100,000 a year are needed of the last and smallest link in a toy shark's tail, between the link ahead and the tail fin. It turns 18° each way on a 2.4 mm steel pin held by the link ahead, between faces 12.3 mm apart. Heights are from the lower of these faces, distances aft from the pin. At 16 mm the fin's two eyes, up to 6.8 mm wide, come in with outer faces at 2.8 and 10.5 mm. They turn 30° each way on a second 2.4 mm pin, which this link must hold; its head is 3.3 mm across. The rim of the link ahead overlaps this link, to 5.5 mm aft on the back and 4.2 mm on the belly, and stops it at 18°. Between the fin's eyes its cheeks, 7.2 mm wide, reach 4.7 mm ahead of the second pin and stop on this link's walls at 30°. The skin narrows from 18.6 to 12.8 mm between the pins. A foam block 10 mm wide, 7.5 mm long and 8 mm high sits inside, from 2 mm aft. Shaking puts 52 N on each front hinge point and 65 N on each rear one, in water.

There is little height here and the hinge forces are the tail's largest, so thin springy tongues are out: 52 N acting 1.4 mm off the middle of a 7 x 1.2 mm tongue bends it at 43 MPa, past ABS's yield.

Instead the link has two stiff eyes in front, 5.6 mm wide and 1.8 mm thick, bored 2.6 mm for the pin. Beside the bore 5.4 mm² is left, so 52 N gives 10 MPa.

At the rear the upper lip is thickened to 2.2 mm and bored 0.03 mm under the pin's size, so the pin is pressed in there. Its head is sunk 0.5 mm, which leaves 1.7 mm of grip: 65 / (2.4 x 1.7) = 16 MPa bearing. The lower hole is a slip fit. The rest is an ABS ring with 1.25 mm walls, moulded off a core drawn forward, which leaves the room for the foam, and a small one drawn aft, for the 0.6 mm deep pocket over the fin's upper eye.

The model, in CadQuery:

```python
"""Segment 6, the tail's last link.

y runs aft from the front pin and z up; the lower face from which the brief counts heights lies at z = 39.7.
"""

from math import cos, hypot, radians, sin, tan
import cadquery as cq

WALL = 1.7
GAP = 0.2
SIDES = (1, -1)  # upper, lower
BELLY_Z = 11
TAIL = [
    ((10, 65.5), (20, 55.5), (22.2, 34), (20.5, 18), (10, 11)),
    ((9.5, 63.5), (18.5, 54), (21.5, 32), (19.3, 19.5), (9, 13.5)),
    ((7.5, 61), (15.3, 53), (20, 30), (17, 23.5), (7.5, 20)),
    ((6.5, 58.5), (12, 52.5), (15.2, 34), (13, 29.5), (6.2, 26.5)),
    ((5.5, 56), (9.5, 51.5), (11.3, 40), (9.7, 36), (5.3, 32.5)),
    ((4.6, 54.2), (7.4, 51), (8.6, 45), (7.6, 40.5), (4.7, 37.3)),
    ((4, 52.6), (5.8, 50.3), (6.4, 46.5), (5.8, 42.8), (4.2, 40.2)),
]
FLARE = 0.7  # each segment starts this much wider than the one ahead ends
PITCH = (29, 28, 22, 25, 19, 16)
SWING = (20, 18, 18, 18, 18, 18, 30)  # to each side
LIPS = [(8.5, 5.5, 9.5, (21.5, -11)), (10, 6, 8.5, (18.5, -1.5)), (10, 5.5, 7, (15, -1)), (10, 5.5, 5.5, (11.5, 0)),
        (8, 5, 4.5, (9, 0)), (6, 4.5, 3.5, (7, -0.3)), (4.4, 4, 2.8, (5.5, -0.3))]
LINK_WALL = (1.6, 1.6, 1.5, 1.4, 1.3, 1.25)
TONGUE = [(7, 1.2), (7, 1.2), (7, 1.2), (7, 1.35), (6, 2), (5.6, 1.8), (6.8, 2.1)]  # width and thickness
PEGGED = 4  # so many pivots click together; the last three are too low for springy tongues, and have a pin right through
END_PLAY, SLIDE_DRAFT = 0.2, 0.7
PIN_D = 2.4
PIN_HEAD = (3.3, 0.75)
PIN_SUNK = 0.5
PIN_LIP = 2.2
PIN_PRESS = 0.03
PIN_PLAY = 0.2
LUG_Z = 62.2


def mirrored(half):
    """The closed outline that a half makes with its mirror image."""
    return [*half, *[(-x, y) for x, y in half[::-1]]]


def oblong(x0, x1, y0, y1):
    return [(x0, y0), (x1, y0), (x1, y1), (x0, y1)]


def turned(point, angle):
    a = radians(angle)
    return point[0] * cos(a) - point[1] * sin(a), point[0] * sin(a) + point[1] * cos(a)


def between(a, b, share):
    return tuple(u + (v - u) * share for u, v in zip(a, b))


def shifted(a, b, distance):
    """The line through a and b, moved to its left: its normal and its distance from the origin."""
    length = hypot(b[0] - a[0], b[1] - a[1])
    nx, ny = (a[1] - b[1]) / length, (b[0] - a[0]) / length
    return nx, ny, nx * a[0] + ny * a[1] + distance


def crossing(one, other):
    (a, b, c), (d, e, f) = one, other
    return (c * e - b * f) / (a * e - b * d), (a * f - c * d) / (a * e - b * d)


def inset(outline, distance):
    """The outline moved inward all round."""
    sides = list(zip(outline, [*outline[1:], outline[0]]))
    way = 1 if sum(a[0] * b[1] - b[0] * a[1] for a, b in sides) > 0 else -1
    lines = [shifted(a, b, way * distance) for a, b in sides]
    return [crossing(lines[k - 1], lines[k]) for k in range(len(lines))]


def post(at, z0, z1, d, draft):
    """A boss or core pin, d across at z0; it narrows by the draft toward z1."""
    foot, up, height = cq.Vector(*at, z0), cq.Vector(0, 0, z1 - z0), abs(z1 - z0)
    if not draft:
        return cq.Workplane(obj=cq.Solid.makeCylinder(d / 2, height, foot, up))
    return cq.Workplane(obj=cq.Solid.makeCone(d / 2, d / 2 - height * tan(radians(draft)), height, foot, up))


def facets(*rings):
    """A body with straight edges through rings of points."""
    wires = [cq.Wire.makePolygon([cq.Vector(*p) for p in ring], close=True) for ring in rings]
    return cq.Workplane(obj=cq.Solid.makeLoft(wires, True))


def link_corners(k, y):
    """Half the section of segment k, y behind its front pivot."""
    front = [(x + FLARE * (0 < i < 4), z) for i, (x, z) in enumerate(TAIL[k])]
    return [between(a, b, y / PITCH[k]) for a, b in zip(front, TAIL[k + 1])]


def link_body(k, depth=0):
    """All of segment k that lies deeper than depth under its skin, with both ends left long."""
    ends = (-8 - depth, PITCH[k] + LIPS[k + 1][0] + 1 + depth)
    return facets(*[[(x, y, z) for x, z in inset(mirrored(link_corners(k, y)), depth)] for y in ends])


def lip(j, overhang):
    """Plan of the rear edge at pivot j, from the lip's corner outward."""
    *_, half, (x, y) = LIPS[j]
    return [(half, overhang - half / 8), (x, y), (x * 3, y * 3)]


def lip_reach(j, overhang):
    """Radius that the lip's corner sweeps about pivot j, with some play."""
    return hypot(*lip(j, overhang)[0]) + GAP


def lip_levels(j):
    """Heights and the lip's overhang there: longest on the back, shortest at the widest line."""
    top, wide, low = (TAIL[j][i][1] for i in (0, 2, 4))
    back, belly = LIPS[j][:2]
    return [(top + 3, back + 0.2), (wide - 1, belly - 0.8), (low - 4, belly + 0.1)]


def behind(j):
    """All that lies behind the rear edge of the link ahead of pivot j."""
    rings = []
    for z, overhang in lip_levels(j):
        half = lip(j, overhang)
        p = [cq.Vector(x, y, z) for x, y in mirrored([*half, (half[-1][0], 50)])]
        arc = cq.Edge.makeThreePointArc(p[-1], cq.Vector(0, overhang, z), p[0])
        rings.append(cq.Wire.assembleEdges([*[cq.Edge.makeLine(a, b) for a, b in zip(p, p[1:])], arc]))
    return cq.Workplane(obj=cq.Solid.makeLoft(rings, True))


def ahead(j):
    """All that the link ahead sweeps as pivot j swings; what is left of the next link is its stop."""
    rings, reach = [], []
    for z, overhang in lip_levels(j):
        half = [turned(p, SWING[j]) for p in lip(j, overhang)]
        rings.append([(x, y, z) for x, y in mirrored([*half, (half[-1][0], -50)])])
        reach.append((-lip_reach(j, overhang), z))
    profile = [(0, reach[0][1]), *reach, (0, reach[-1][1])]
    swept = cq.Workplane("YZ").polyline(profile).close().revolve(360, (0, 0), (0, 1))
    return facets(*rings).union(swept)


def seat(j, way):
    """Height of the face round the upper (way 1) or lower (-1) hole of pivot j, on which the tongue runs."""
    if j == 0:
        return LUG_Z if way > 0 else BELLY_Z + WALL
    if j >= PEGGED and way > 0:
        return TAIL[j][0][1] - PIN_LIP
    skin = link_corners(j - 1, PITCH[j - 1] + LIPS[j][way < 0])[0 if way > 0 else 4][1]
    return way * round(min(way * skin - LINK_WALL[j - 1], way * tongue_faces(j - 1, way)[1] - 0.6), 1)


def tongue_faces(j, way):
    """Heights of the outer and inner face of a tongue at pivot j."""
    outer = seat(j, way) - way * END_PLAY
    return outer, outer - way * TONGUE[j][1]


def pocketed(j, way):
    """Whether this seat of pivot j lies further out than the inner face of the rib that runs up to it."""
    return way * seat(j, way) > way * tongue_faces(j - 1, way)[1]


def tongue(j, way, length):
    """A tongue. With a length it runs on under the skin as a rib, and ends as the seat of the next pivot."""
    r, slope, (outer, inner) = TONGUE[j][0] / 2, tan(radians(SLIDE_DRAFT)), tongue_faces(j, way)
    root = lip_reach(j, LIPS[j][way < 0]) + 0.3
    side, end = [(-r, inner), (-r, outer), (root, outer), (root, inner - way * slope * (root + r))], root
    if length:
        pad, face, end = length - TONGUE[j + 1][0] / 2 - 0.5, seat(j + 1, way), length + LIPS[j + 1][way < 0]
        step = [(end + 1, face - way * slope), (pad, face + way * slope * (end - pad)), (pad - 1, inner - way * slope * (pad - 1 + r))]
        plain = [(end + 1, inner - way * slope * (end + 1 + r))]
        side[1:] = [(-r, outer + way * 5), (end + 1, outer + way * 5), *(plain if pocketed(j + 1, way) else step)]
    half = r + slope * (end + 1)
    return (
        cq.Workplane("XY")
        .moveTo(-r, 0)
        .threePointArc((0, -r), (r, 0))
        .lineTo(half, end + 1)
        .lineTo(-half, end + 1)
        .close()
        .extrude(80)
        .intersect(cq.Workplane("YZ").polyline(side).close().extrude(10, both=True))
    )


def seat_pocket(j):
    """The room for the thick upper tongue of a pinned pivot, open to the rear."""
    half, slope, front = TONGUE[j - 1][0] / 2 + 0.4, tan(radians(SLIDE_DRAFT)), -TONGUE[j][0] / 2 - 0.5
    low, high = tongue_faces(j - 1, 1)[1] - 1, seat(j, 1)
    return facets(*[[(x, y, z) for x, z in inset(oblong(-half, half, low, high), -slope * y)] for y in (front, LIPS[j][0] + 1)])


def pin_seat(j):
    """Height at which the head of the pin of pivot j bears."""
    return TAIL[j][0][1] - PIN_SUNK


def pivot_hole(j, way, y, skin):
    """A hole for the pin of pivot j in a skin at that height: tight under its head and a slip fit below."""
    face = seat(j, way) - way * 0.3
    if way < 0:
        return post((0, y), face, skin - 2, PIN_D + PIN_PLAY / 2, 0)
    head = post((0, y), pin_seat(j), skin + 2, PIN_HEAD[0] + PIN_PLAY, -3)
    return post((0, y), face, skin, PIN_D - PIN_PRESS, 0).union(head)


def pin_eye(j, way):
    """The hole in a tongue that runs on the pin of pivot j."""
    outer, inner = tongue_faces(j, way)
    flare = post((0, 0), outer - way * 0.2, outer + way * 0.5, PIN_D + PIN_PLAY, -30)
    return post((0, 0), inner - way * 0.2, outer + way * 0.5, PIN_D + PIN_PLAY, 0).union(flare)


k = 5

length = PITCH[k]
room = link_body(k, LINK_WALL[k])
for way in SIDES:
    room = room.cut(tongue(k, way, length))

ring = link_body(k).cut(room).cut(ahead(k)).cut(behind(k + 1).translate((0, length, 0)))
for way in SIDES:
    ring = ring.union(tongue(k, way, 0))
for way in SIDES:
    ring = ring.cut(pin_eye(k, way))
ring = ring.cut(seat_pocket(k + 1).translate((0, length, 0)))
for way in SIDES:
    ring = ring.cut(pivot_hole(k + 1, way, length, TAIL[k + 1][0 if way > 0 else 4][1]))

result = ring
```
